We need the side wall of a tracked field machine's hull, 100 a year. x runs rearward and z up, from the floor under the sprocket shaft; places are x/z in mm.

- Sprocket shaft 0/125: a 32 collar passes through; bearing unit on two M14 bolts, 99 apart, level.
- Road wheel axles M12: 180/70, 325/70, 470/70, in an outside beam 420 x 50.
- Idler 662.5/125: M8 bolt with 8.4 square neck, adjustable 12 each way.
- Tension lug outside, x 540 to 555, z 110 to 140.
- M8 guard bolts at z 167, x 220, 338, 487. M8 rear-plate bolts at x 845 and 925, z 205 and 265.
- Floor pan inside: x −74 to 792, underside z 47.
- Cross tubes on top, undersides z 290, at x 100, 320, 783.
- Post bracket inside, x 44 to 124, z 222: 4.4 kN lengthwise.

The pan, beam and tubes are mild steel. Each wall carries 1.4 kN, plus 1.64 kN of track pull. Wet soil.

The main loads run along this wall, and the beam and the floor pan stiffen it against the wheels' overhang, so a flat plate does the work. The post bracket's 4.4 kN over 80 mm of 4 mm plate is only 14 MPa. S235 welds to the neighbours and is powder coated with them. Laser cutting puts all holes and the outline in one cut, with no bend.

The plate stands 5 mm below the floor pan and 6 mm beyond its ends, which leaves a land for the fillet welds. Its top edge lies at z 290, so the cross tubes rest on it. Behind the pan it continues as a tail to x 950, from z 185 to 290, deep enough for the four rear-plate bolts. The front steps down to z 195.

The idler gets a slot 33 x 9 mm. That gives 12 mm each way for an M8 bolt, and the 8.4 mm square can't turn in it, so the nut can be worked from outside. The shaft's hole is 36 mm, 2 mm clear all round the collar.

CAD program (CadQuery, mm):

```python
"""Hull side, drawn flat: X runs to the rear, Y is the height z over the floor, Z the plate's thickness."""

import cadquery as cq

SIDES = (-1, 1)  # front, rear
CLEAR = {3: 3.4, 4: 4.5, 5: 5.5, 6: 6.6, 8: 9, 10: 11, 12: 13, 14: 15}  # ISO 273
AXLE_Z = 125
TRACK_PITCH = 26.5
TRACK_SPAN = 25
IDLER_X = TRACK_SPAN * TRACK_PITCH
CARCASS = 10
TREAD = 10
ROAD_D = 100
ROAD_X = (180, 325, 470)
ROAD_Z = TREAD + CARCASS + ROAD_D / 2
GUARD_Z = 167
GUARD_BOLTS = (220, 338, 487)
TAKE_UP = 12
TUBE = 40
FRAME_Z = 330
CROSS_X = (100, 320, 783)
PLATE_T = 4
HULL_Z = 47
HULL_X = (-74, 792)
HULL_TAIL = 950
HULL_NOSE_Z = 185
HULL_TOP = FRAME_Z - TUBE
REAR_BOLTS = [(x, z) for x in (845, 925) for z in (205, 265)]
DRIVE_COLLAR = 32
UCFL_HOLES = 99


def outline(corners, thickness):
    """A plate from corners (x, y, radius)."""
    plate = cq.Workplane("XY").polyline([(x, y) for x, y, _ in corners]).close().extrude(thickness)
    for x, y, r in corners:
        plate = plate.edges(cq.selectors.NearestToPointSelector((x, y, thickness / 2))).fillet(r)
    return plate


AXLES = [(x, ROAD_Z) for x in ROAD_X] + [(IDLER_X, AXLE_Z)]


def make_hull_side():
    front, rear, low = HULL_X[0] - 6, HULL_X[1] + 6, HULL_Z - 5
    plate = outline([(front, low, 12), (rear, low, 12), (rear + 25, HULL_NOSE_Z, 12), (HULL_TAIL, HULL_NOSE_Z, 8), (HULL_TAIL, HULL_TOP, 8),
                     (CROSS_X[0] - TUBE / 2 - 6, HULL_TOP, 5), (25, HULL_NOSE_Z + 10, 30), (front, HULL_NOSE_Z + 10, 12)], PLATE_T)
    slot = (
        cq.Workplane("XY", origin=(IDLER_X, AXLE_Z, 0))
        .rect(2 * TAKE_UP + CLEAR[8], CLEAR[8])
        .extrude(PLATE_T)
        .edges("|Z")
        .fillet(0.5)
    )
    return (
        plate.faces(">Z").workplane(origin=(0, 0, 0))
        .pushPoints([(0, AXLE_Z)]).hole(DRIVE_COLLAR + 4)
        .pushPoints([(s * UCFL_HOLES / 2, AXLE_Z) for s in SIDES]).hole(CLEAR[14])
        .pushPoints(AXLES[:-1]).hole(CLEAR[12])
        .pushPoints([(x, GUARD_Z) for x in GUARD_BOLTS] + REAR_BOLTS).hole(CLEAR[8])
        .cut(slot)
    )


result = make_hull_side()
```
